- Closes one end of a hydraulic rotary actuator and turns with its shaft.
- Datum: the housing's end face. The bore is 220 mm; the oil chamber, at 230 bar, begins 46 mm inside.
- The 120 mm shaft ends 26 mm inside, under a 1.5 mm shim, with ten M16 threads on an 88 mm circle. It carries a 4 mm O-ring 8 mm back from its end.
- Bought seal: groove 6.3 mm wide, 204.5 mm root. Bought guide ring: 25 mm wide, 217 mm root; it must run in oil.
- A washer, 220.5 to 232 mm across and 3 mm thick, lies on the end face and takes the axial load with 0.2 mm play.
- A 12 mm encoder magnet sits on the axis, 19 mm outside the face.
- 80 a year.

Oil pushes on the ring between 220 and 120 mm: 26,700 mm² at 230 bar is 614 kN, or 61 kN for each M16 screw. Class 12.9 screws hold that. 42CrMo4 backs them, with 20 mm of steel under the heads.

Nearly everything is round, so the cap is turned from bar; only the screw holes and their 25 mm counterbores are milled.

- The 219.6 mm journal clears the bore by 0.2 mm all round, and the guide ring carries it. The seal's groove lies 7 mm from the face and the guide's 17 mm, so the guide is on the oil side.
- The socket for the shaft is 120.1 mm wide with a slim lead-in, so that the O-ring isn't cut.
- A 232 mm rim, 9.8 mm thick, runs on the washer.
- A 20 mm boss lifts the magnet to its height.

The part in build123d (millimetres):

```python
"""End cap."""

import math
from functools import cache
from build123d import *

CLEAR = {3: 3.4, 4: 4.5, 5: 5.5, 6: 6.6, 8: 9, 10: 11, 12: 13.5, 16: 17.5, 20: 22, 24: 25}
END_PLAY = 0.2


def polar(r, angle, centre=(0, 0)):
    return centre[0] + r * math.cos(math.radians(angle)), centre[1] + r * math.sin(math.radians(angle))


def ring(r, count, start=0):
    return [polar(r, start + 360 * k / count) for k in range(count)]


THRUST_RIM = 232
THRUST_T = 3
HOUSING_TOP = 376
JOURNAL_D = 219.6
JOURNAL_L = 46
SEAL_GROOVE, GUIDE_GROOVE = (204.5, 7, 6.3), (217, 17, 25)  # root diameter, distance from the housing's end and width; the guide ring runs in the oil
CHAMBER_TOP = HOUSING_TOP - JOURNAL_L
CAP_LOW = HOUSING_TOP + THRUST_T + END_PLAY
SHAFT_D = 120
CAP_SCREWS, CAP_SEAT, CAP_SCREW_SEAT, CAP_TOP, MAGNET_Z = ring(44, 10), CHAMBER_TOP + 20, 372, 389, 395
CAP_SHIM_T = 1.52
SOCKET_LEAD_IN = (1.5, 4)  # for the shaft's O-rings
CUT = Mode.SUBTRACT


def outline(points, plane=Plane.XY):
    """A sketch through corners (x, y) or (x, y, radius)."""
    with BuildSketch(plane) as sketch:
        Polygon(*[p[:2] for p in points], align=None)
        for x, y, radius in (p for p in points if len(p) == 3):
            fillet(sketch.vertices().sort_by_distance((x, y, 0))[0], radius)
    return sketch.sketch


def discs(d, points, z0, z1, plane=Plane.XY, mode=Mode.ADD):
    with BuildSketch(plane.offset(z0)) as sketch:
        with Locations(*points):
            Circle(d / 2)
    extrude(sketch.sketch, z1 - z0, dir=plane.z_dir, mode=mode)


def holes(d, points=((0, 0),), z0=-1000, z1=1000, plane=Plane.XY):
    discs(d, points, z0, z1, plane, CUT)


def lathe(points, plane=Plane.XY, mode=Mode.ADD):
    """Revolves corners (r, z) about the plane's normal."""
    revolve(outline(points, Plane(plane.origin, plane.x_dir, -plane.y_dir)), Axis(plane.origin, plane.z_dir), mode=mode)


def journal(end, way):
    """A journal's flank from the housing's end inward, with the grooves of its pressure seal and its guide ring."""
    r = JOURNAL_D / 2
    grooves = [corner for root, at, width in (SEAL_GROOVE, GUIDE_GROOVE) for corner in ((r, at), (root / 2, at), (root / 2, at + width), (r, at + width))]
    return [(u, end + way * v) for u, v in (*grooves, (r, JOURNAL_L - 1), (r - 1, JOURNAL_L))]


@cache
def make_end_cap():
    """Bolted down on the shaft's end, over the shim that sets the end play. The housing's end face lies at z = 376, with the oil below it."""
    socket, rim, floor = SHAFT_D / 2 + 0.05, THRUST_RIM / 2, CAP_SEAT + CAP_SHIM_T
    with BuildPart() as piece:
        lathe([(0, MAGNET_Z), (0, floor), (socket, floor), (socket, CHAMBER_TOP + SOCKET_LEAD_IN[1]), (socket + SOCKET_LEAD_IN[0], CHAMBER_TOP), *journal(HOUSING_TOP, -1)[::-1], (JOURNAL_D / 2, CAP_LOW),
               (rim, CAP_LOW), (rim, CAP_TOP - 1), (rim - 1, CAP_TOP), (10, CAP_TOP), (10, MAGNET_Z)])
        holes(CLEAR[16], CAP_SCREWS)
        holes(25, CAP_SCREWS, CAP_SCREW_SEAT, CAP_TOP)
    return piece.part


result = make_end_cap()
```
